The shallow lid of a parts washer swings on a 4 mm pin behind the tank's rim. We need the half of the hinge that belongs to the lid.

Measured from the pin's axis, lid shut:
- the lid's top face is 10.5 mm above; it is flat from 22.5 mm forward, 0.76 mm thick;
- the lid's rear wall stands 17.5 mm in front;
- the tank's half of the hinge lies 2.3 to 3.5 mm below and runs forward. It has 12 knuckles of 24.2 mm at 50 mm centres, the left end one, seen from the front, centred 287.5 mm from the middle.

The pin is 600 mm long. The lid opens 63 degrees. A spring stay pushes it forward with 190 N when shut. Each face gets 0.07 mm of coating before the pin is fitted. Make 20,000 a year.

The lid can be reached for welding on its top face, above and in front of the pin. So the leaf curls round the pin, rises behind it and folds forward over the lid.

It is blanked, folded and curled from 1.21 mm DC01. The flange's underside is 10.5 mm above the axis, on the lid's top. It reaches 38 mm forward, which leaves 15 mm on flat sheet for spot welds.

The 190 N push acts 11 mm below the flange: 2.1 N m. Over a web 600 mm long and 1.21 mm thick that is about 14 MPa, so the fold needs no gussets.

The curls have a 4.6 mm bore, which leaves play for the 4 mm pin after coating. The slots are 25.8 mm long and give the tank's knuckles 0.8 mm at each end.

CAD program (CadQuery, mm):

```python
"""Lid leaf. The pin's axis is X. With the lid shut, -Y is up, +Z is forward and +X is left, seen from the front."""

import math

import cadquery as cq

G22 = 0.76
G18 = 1.21
CURL_R = 2.3
CURL = 290
KNUCKLE = 25
KNUCKLES = 12
KNUCKLE_GAP = 0.8
HINGE_L, KNUCKLE_R = 2 * KNUCKLE * KNUCKLES, CURL_R + G18
LID_LEAF = 38
LEAF_BACK = 4.5
LID = dict(length=720, width=483, corner=70, depth=14, edge=5, t=G22, flange=23, lip=-7)
LID_TOP = LID["depth"] - KNUCKLE_R  # above the pin's axis


def knuckles(side):
    """Middles of one leaf's knuckles."""
    return [KNUCKLE * (2 * k - KNUCKLES + 1 + side / 2) for k in range(KNUCKLES)]


def on_curl(radius, turn):
    """Point on the curl, turned from its start behind the pin."""
    a = math.radians(turn - 90)
    return radius * math.cos(a), radius * math.sin(a)


width = LID_TOP + G18
flange = LID_LEAF
bend = 2 * G18  # outer radius of the bend

leaf = (
    cq.Workplane("YZ")
    .workplane(offset=-HINGE_L / 2 + KNUCKLE_GAP / 2)
    .moveTo(-width, flange)
    .lineTo(-width, bend - KNUCKLE_R)
    .tangentArcPoint((bend, -bend))
    .lineTo(0, -KNUCKLE_R)
    .threePointArc(on_curl(KNUCKLE_R, CURL / 2), on_curl(KNUCKLE_R, CURL))
    .lineTo(*on_curl(CURL_R, CURL))
    .threePointArc(on_curl(CURL_R, CURL / 2), (0, -CURL_R))
    .lineTo(bend - width, -CURL_R)
    .tangentArcPoint((G18 - bend, bend - G18))
    .lineTo(G18 - width, flange)
    .close()
    .extrude(HINGE_L - KNUCKLE_GAP)
)

gaps = (
    cq.Workplane("XY")
    .pushPoints([(x, 0) for x in knuckles(1)])
    .box(KNUCKLE + KNUCKLE_GAP, 2 * LEAF_BACK, 2 * LEAF_BACK)
)

result = leaf.cut(gaps)
```
